- Left side wall of a sealed steel battery case. Everything the fitter connects is on it.
- Datum: y back from the module's mid-depth, z up from the ground.
- It closes a folded shell of 1.5 mm sheet: outer faces at z = 41, z = 490 and y = 118.5, with relief slots 6 mm long at both rear corners. The back runs on outward past this wall. The front frame's rear face is at y = -55, with two slots for locating, 12.3 high, at z = 110 and 400.
- A removable panel, 128 x 296, centred on (30, 309), seals against it with ten M4 screws: y = -27 and 87 at z = 168, 262, 356, 450; y = 30 at z = 168 and 450. What it carries inward is 97 wide, from z = 192 to 440.
- Two M16 data sockets at (15, 120) and (45, 120).
- Columns 22 wide are welded inside at y = -43 and 103.
- Load: 500 N down from a stacked unit, 1,060 N up from a handle.
- Rain outside. 10,000 a year.

The wall stays completely flat: 1.5 mm DC01, pierced and blanked in one stroke, then welded and powder coated with the case. It covers the cut edges of the shell's top and floor, so an edge always meets a face at the weld.

It locates itself. An ear of 5.85 mm at each rear corner enters the shell's relief, and two tenons, 12 high and 1.5 long, enter the frame.

The opening is 100 x 268 mm. That passes the 97 mm wide assembly with 1.5 mm a side and leaves a 14 mm land all round for the gasket. The ten 5.4 mm holes in that land take closed M4 clinch nuts. The opening removes much of the wall's middle, so the load runs down the strips of 35 and 37 mm beside it, where the columns are welded. The data sockets get 16.3 mm holes in the solid part below.

The part in FreeCAD (millimetres):

```python
"""Connector wall, drawn flat: X is the datum's y, and Y is its z. The outer face lies on z = 0, and +Z points into the case."""

import FreeCAD as App
import Part
from FreeCAD import Vector

HEIGHT = 490
DEPTH = 240
FRONT, BACK = -DEPTH / 2, DEPTH / 2
SHEET = 1.5  # case and side covers; also their inside bend radius
RELIEF_L = 6
CLINCH_HOLE = {3: 4.2, 4: 5.4, 5: 6.4, 6: 8.7}
COVER_DEEP = 60
RIM_Y = FRONT + COVER_DEEP
TENON_W, TENON_Z, TENON_PLAY = 12, (110, 400), 0.15  # on the walls' front edges, to locate the frame
CASE_FLOOR = 41  # clears the handles of a module below
CASE_BACK = BACK - SHEET
GASKET_GAP = 3.5
GASKET_INNER_R = 3
FRAME_Y = RIM_Y + GASKET_GAP  # sealing face of the case
TUB_Y = FRAME_Y + SHEET
PANEL_Y = 30
PANEL_Z = 309
PANEL_W = 128
PANEL_H = 296
PANEL_LAP = 14
PANEL_SCREWS = [(PANEL_Y + u * (PANEL_W - PANEL_LAP) / 2, PANEL_Z + v * (PANEL_H - PANEL_LAP) / 6) for u in (-1, 0, 1) for v in (-3, -1, 1, 3) if u or abs(v) == 3]
LINK_SOCKETS = [(PANEL_Y + s * 15, 120) for s in (-1, 1)]  # M12, A-coded, IEC 61076-2-101; their sealed angled plugs stand 32 high
M12_BARREL = 16
GLAND_PLAY = 0.3


def span(x0, x1, y0, y1):
    """A rectangle between its edges, as thick as the sheet."""
    return Part.makeBox(x1 - x0, y1 - y0, SHEET, Vector(x0, y0, 0))


def upright_edges(shape):
    """The edges through the thickness of the sheet."""
    return [e for e in shape.Edges if abs(e.CenterOfMass.z - SHEET / 2) < 0.01]


def holes(places, d):
    """Round holes through the sheet."""
    return [Part.makeCylinder(d / 2, SHEET, Vector(x, y, 0)) for x, y in places]


def wall_outline():
    """It covers the cut edges of top and floor. An ear enters each relief of the back, and two tenons enter the frame."""
    ear = RELIEF_L - TENON_PLAY
    outline = span(TUB_Y, CASE_BACK, CASE_FLOOR, HEIGHT)
    corners = [e for e in upright_edges(outline) if abs(e.CenterOfMass.x - CASE_BACK) < 0.01]
    outline = outline.makeFillet(2 * SHEET, corners)
    outline = outline.cut(span(CASE_BACK - SHEET, CASE_BACK, CASE_FLOOR + ear, HEIGHT - ear))
    tenons = [span(TUB_Y - SHEET, TUB_Y + SHEET, z - TENON_W / 2, z + TENON_W / 2) for z in TENON_Z]
    return outline.fuse(tenons).removeSplitter()


def panel_opening():
    """The way through the wall for all that the panel carries."""
    w, h = PANEL_W - 2 * PANEL_LAP, PANEL_H - 2 * PANEL_LAP
    opening = span(PANEL_Y - w / 2, PANEL_Y + w / 2, PANEL_Z - h / 2, PANEL_Z + h / 2)
    return opening.makeFillet(GASKET_INNER_R, upright_edges(opening))


wall = wall_outline().cut(
    [panel_opening()]
    + holes(PANEL_SCREWS, CLINCH_HOLE[4])
    + holes(LINK_SOCKETS, M12_BARREL + GLAND_PLAY)
)

result = wall
Part.show(result)
```
